This is the backbone of a vacuum lifter for timber, and also its vacuum reservoir. Positions are measured along it from mid-length.

- Clamped sleeves, 61 mm square inside and 90 mm long, slide on each end with their centres between 1158 and 1180 mm. Each brings down 2.5 kN.
- An M6 screw in the top at ±1230 mm stops each sleeve.
- The lifting frame bolts on at ±392 mm; its outer bolts are at ±419 mm.
- End closures, 4.76 mm thick, have their inner faces at ±1185 mm. Between them at least 5 litres must hold 85 kPa of vacuum.
- Three threaded sockets with 24.8 mm spigots enter from below at -110, 156 and 245 mm.
- Two vertical guide sleeves, 23.8 mm outside, pass right through at ±37 mm and are joined airtight.
- Workshop use, 120 a year.

The sleeves settle the outside at 60 mm square, which leaves the wall to choose. At the frame's outer bolts the end load makes 2.5 kN × 0.761 m = 1.9 kN m. A stock box section with a 4 mm wall has 14.9 cm³, so it sees 128 MPa. S355 leaves a factor of 2.8.

The bore is 52 mm square and 2370 mm long between the closures, which gives 6.4 litres.

The tube is sawn to 2500 mm, 20 mm past each stop screw. Those M6 threads lie outside the closures, so they cannot leak into the reservoir. The socket holes are 25 mm, in the lower wall only. The guide sleeves get 24 mm holes through both walls, countersunk to 29 mm, so that an airtight weld can sit in the groove and be dressed flush.

CAD program (build123d, mm):

```python
"""Main tube."""

from build123d import *

Z = Vector(0, 0, 1)
CUT = Mode.SUBTRACT
SIDES = (-1, 1)
PLATE_PITCH = 1160
TUBE = 60
TUBE_L = 2500
TUBE_WALL = 4
TUBE_R = 6
DRAIN_Y, OUTLET_Y, INLET_Y = -110, 156, 245  # sockets under the tube
SOCKET_YS = (DRAIN_Y, OUTLET_Y, INLET_Y)
SOCKET_PILOT_D = 25
SLEEVE_L = 90
SLIDE_OUT = 20
STOP_SCREW_Y = PLATE_PITCH + SLEEVE_L / 2 + SLIDE_OUT + 5
SPRING_Y = 37
GUIDE_SLEEVE_D = 24
WELD_GROOVE_D = 29


def both(half):
    return -half, half


def rod(d, length, start=(0, 0, 0), way=Z, mode=Mode.ADD):
    """A round boss that begins at start, or one at each of a list of starts."""
    with Locations(*[Plane(at, z_dir=way) for at in (start if isinstance(start, list) else [start])]):
        Cylinder(d / 2, length, align=(Align.CENTER, Align.CENTER, Align.MIN), mode=mode)


def bore(d, length, start=(0, 0, 0), way=Z):
    rod(d, length, start, way, CUT)


def rounded(width, height, radius, plane=Plane.XY, at=(0, 0), wall=0):
    with BuildSketch(plane) as sketch:
        with Locations(at):
            RectangleRounded(width, height, radius)
            if wall:
                RectangleRounded(width - 2 * wall, height - 2 * wall, radius - wall, mode=CUT)
    return sketch.sketch


with BuildPart() as part:
    extrude(rounded(TUBE, TUBE, TUBE_R, Plane.XZ, wall=TUBE_WALL), TUBE_L / 2, both=True)
    for y in SOCKET_YS:
        bore(SOCKET_PILOT_D, TUBE, (0, y, 0), -Z)
    for side in SIDES:
        bore(6, TUBE, (0, side * STOP_SCREW_Y, 0))
    with Locations(*[Plane((0, y, side * TUBE / 2), z_dir=Z * side) for y in both(SPRING_Y) for side in SIDES]):
        CounterSinkHole(GUIDE_SLEEVE_D / 2, WELD_GROOVE_D / 2, TUBE_WALL, 90)

result = part.part
```
